- Passes the push of a pressure-setting screw to the control spring of a hydraulic pump, and keeps the oil round the spring from leaking out past the screw.
- Bore: 21 mm, closed at its outer end by a 2 mm web with a central 5.3 mm hole. The web's inner face is the datum.
- Screw: M8 with a flat tip, on the bore's axis outside the web. At the highest setting, 350 bar, its tip stops on the web's outer face.
- Spring: 20 mm outside, 12 mm inside, to be kept central. Its outer end sits 14 mm inward of the datum at 350 bar and 6 mm at 20 bar, the lowest setting.
- With the screw taken out, the part must stay in the bore and still seal.
- Load: 10.1 mm of spring compression × 116 N/mm = 1.17 kN at most.
- Mineral oil up to 80 °C, 2 bar above atmosphere on the spring side; air on the other.
- 3,000 a year.

The part has to push through a small hole, seal a bore and hold a spring central, so it is a disc with a tail on one side and a spigot on the other. All of it is round about one axis, and it is turned from free-cutting steel bar.

- **Tail:** 5 mm across, to slide in the 5.3 mm hole. Its 10 mm length is the 8 mm of travel plus the 2 mm web, so the screw can still reach it at the highest setting. The chamfered tip, 4.4 mm across, sees the spring's 1,170 N and 69 N from the oil's 2 bar on the 21 mm bore: 1,239 N / 15.2 mm² = 82 MPa.
- **Disc:** 20.9 mm across and 6 mm thick, so it meets the web just as the spring reaches its lowest setting. The web then keeps it in if the screw is removed.
- **Seal:** a groove 2.5 mm wide with a 17.9 mm floor leaves 1.55 mm to the bore, which squeezes a 2 mm O-ring cord by 0.45 mm. The seal is on the disc, so the screw's thread stays dry.
- **Spigot:** 11.4 mm across and 5 mm long, inside the spring's 12 mm.

The part in OpenSCAD (millimetres):

```openscad
// Spring follower.

$fn = 96;

GROOVE_W = 2.5;
GROOVE_H = 1.55;
SPRING_ROOM_D = 21;
TAIL_D = 5;
FOLLOWER_T = 6;
FOLLOWER_X = 64;
ADJUSTER_L = 25;
ADJUSTER_X = 105;
VALVE_SPRING = [4, 20, 5.5, 44.6];
ADJUSTER_TIP = ADJUSTER_X - ADJUSTER_L;

// Its tail reaches through the web to the pressure-setting screw.
// Z = 0 is the disc's face under the spring, not the web's inner face; the tail points outward, along +Z.
module follower_outline() {
    r = (SPRING_ROOM_D - 0.1) / 2;
    pin = VALVE_SPRING[1] / 2 - VALVE_SPRING[0] - 0.3;
    root = SPRING_ROOM_D / 2 - GROOVE_H;
    tail = TAIL_D / 2;
    end = ADJUSTER_TIP - FOLLOWER_X;

    polygon([
        [0, -5], [pin - 1, -5], [pin, -4], [pin, 0],
        [r, 0], [r, 2], [root, 2], [root, 2 + GROOVE_W], [r, 2 + GROOVE_W],
        [r, FOLLOWER_T - 0.5], [r - 0.5, FOLLOWER_T],
        [tail, FOLLOWER_T], [tail, end - 0.3], [tail - 0.3, end], [0, end]
    ]);
}

rotate_extrude() follower_outline();
```
